- Needed: 400 a year, for the arm locks of a folding drone. A hand lifts the lever by 17° to free the arm.
- Datum: the lever's pivot, a 4 x 16 mm pin in a 6 mm thick lug on the arm; x outboard, y away from the arm.
- Roller, 6 mm diameter and 6 wide, on a 3 x 16 mm pin at (−24, 0). The body's claw pulls it inboard with about 120 N.
- The claw is 6 wide and reaches over the roller to x −14. Its root, 17 wide, ends at x −29.5.
- Safety catch, 6 thick, on a 3 x 16 mm pin at (11.5, 2.5). A thumb presses it from outside, between x 3.5 and 12.
- Springs push the lever toward +y: one 5.9 mm across at x −8, ending at y 5.5; one 3 mm across at x 16.6, ending at the same height.
- The arm's socket reaches y −9.5 from x −13 to x 15. Inboard of that, under the roller, it is cut down to y −11; outboard, the tube's surface lies at y −14.
- Closing takes about 10 N at the tip. Rain and grit.

Claw, lug and catch are all 6 mm thick and lie in one plane, so the lever is a channel: two cheeks 6.4 mm apart, 17 mm wide over all. I mill it from 7075-T6, and hollow it while it is still a square block that the vice can hold.

The cheeks are 5.3 mm thick and carry all three pins in line-drilled holes, 0.03 mm over size, so the pins are bonded without stress. The nose has a 4 mm radius about the roller and stops 1.5 mm short of the claw's root.

The back is closed over the springs, with seats 1 mm deep to keep them in place. It is open over the claw, and has a window for the catch's thumb pad.

Outboard the lever narrows to a handle 10 mm wide, whose underside runs 10 mm clear of the tube for a fingertip. The tip is 60 mm from the pivot against the roller's 24 mm, so 10 N at the tip puts 25 N on the roller.

The part in build123d (millimetres):

```python
"""Lock lever. The origin lies on the arm tube's axis, so the lever's pivot, the brief's datum, is at (32, 29)."""

from build123d import *

LEVER_PIN = (32, 29)
LEVER_PIN_D = 4
ROLLER_PIN = (8, 29)
ROLLER_PIN_D = 3
RUN = 0.03
LUG_HALF = 3
LUG_PLAY = 0.2
PAD_Y = 19.5
SMALL_R = 1.6
LEVER_HALF, HANDLE_HALF, LEVER_NOSE_R, LEVER_STEP_X, LEVER_TIP_X, LEVER_OUT = 8.5, 5, 4, 46, 92, 36
LEVER_ROOF, ROOF_ENDS, LEVER_WINDOW = 33.5, (20.2, 54.8), (33, 46.5)  # inside of the lever's back, and the opening for the catch
CATCH_PIN = (43.5, 31.5)
SPRING_SEAT, SPRING_PLAY = 1, 0.3  # depth and play of the springs' pockets
LEVER_SPRING = {"x": 24, "from": PAD_Y - 2, "outer": 5.9, "wire": 0.9, "coils": 10, "free": 22}  # shuts the lever with 0.2 N m
CATCH_SPRING = {"x": 48.6, "from": 25, "outer": 3, "wire": 0.4, "coils": 11, "free": 12.5}  # 3.5 N
SPRING_TOP = LEVER_ROOF + SPRING_SEAT
CUT = Mode.SUBTRACT


def rod(diameter, z0, z1, places=((0, 0),), plane=Plane.XY):
    """Round bosses or holes from z0 to z1, at places in a plane."""
    return [(plane * Solid.make_cylinder(diameter / 2, abs(z1 - z0), Plane((x, y, min(z0, z1))))) for x, y in places]


def regrown(sketch, radius):
    """A positive radius rounds a sketch's inside corners, a negative one its outside corners."""
    with BuildSketch() as grown:
        add(sketch)
        offset(amount=radius)
        offset(amount=-radius)
    return grown.sketch


def spring_pocket(spring, y0, y1):
    return rod(spring["outer"] + SPRING_PLAY, -y0, -y1, [(spring["x"], 0)], Plane.XZ)


(lx, ly), (rx, ry), slot = LEVER_PIN, ROLLER_PIN, 2 * (LUG_HALF + LUG_PLAY)
with BuildSketch() as plan:
    Polygon((rx, ry - LEVER_NOSE_R), (lx - 4, ly - 5), (LEVER_STEP_X - 6, ly - 5), (LEVER_STEP_X - 3, PAD_Y), (LEVER_STEP_X, PAD_Y), (LEVER_STEP_X + 10, ly - 4), (LEVER_TIP_X - 12, ly - 4),
            (LEVER_TIP_X, ly - 1), (LEVER_TIP_X, ly + 4), (LEVER_TIP_X - 14, ly + 3), (ROOF_ENDS[1] + 7, ly + 3), (ROOF_ENDS[1] - 1, LEVER_OUT), (ROOF_ENDS[0] - 3, LEVER_OUT),
            (rx, ry + LEVER_NOSE_R), align=None)
    fillet(plan.vertices().group_by(Axis.X)[-1], 2)
    with Locations(ROLLER_PIN):
        Circle(LEVER_NOSE_R)
outline = regrown(plan.sketch, 4)
with BuildPart() as lever:
    extrude(outline, amount=LEVER_HALF, both=True)
    with Locations((LEVER_STEP_X, ly, HANDLE_HALF + 5), (LEVER_STEP_X, ly, -HANDLE_HALF - 5)):
        Box(60, 30, 10, align=(Align.MIN, Align.CENTER, Align.CENTER), mode=CUT)
    for (x0, x1), y, corner in (((-5, ROOF_ENDS[1]), LEVER_ROOF, slot / 2 - 0.6), ((-5, ROOF_ENDS[0]), LEVER_OUT, SMALL_R), (LEVER_WINDOW, LEVER_OUT, SMALL_R)):
        with BuildSketch(Plane.XZ):
            with Locations((x0, 0)):
                RectangleRounded(x1 - x0, slot, corner, align=(Align.MIN, Align.CENTER))
        extrude(amount=-y, mode=CUT)  # the cheeks straddle hook, lug and catch
    add(spring_pocket(LEVER_SPRING, ly, SPRING_TOP) + spring_pocket(CATCH_SPRING, ly, SPRING_TOP), mode=CUT)
    add(rod(LEVER_PIN_D + RUN, -LEVER_HALF, LEVER_HALF, [LEVER_PIN]) + rod(ROLLER_PIN_D + RUN, -LEVER_HALF, LEVER_HALF, [ROLLER_PIN, CATCH_PIN]), mode=CUT)

result = lever.part
```
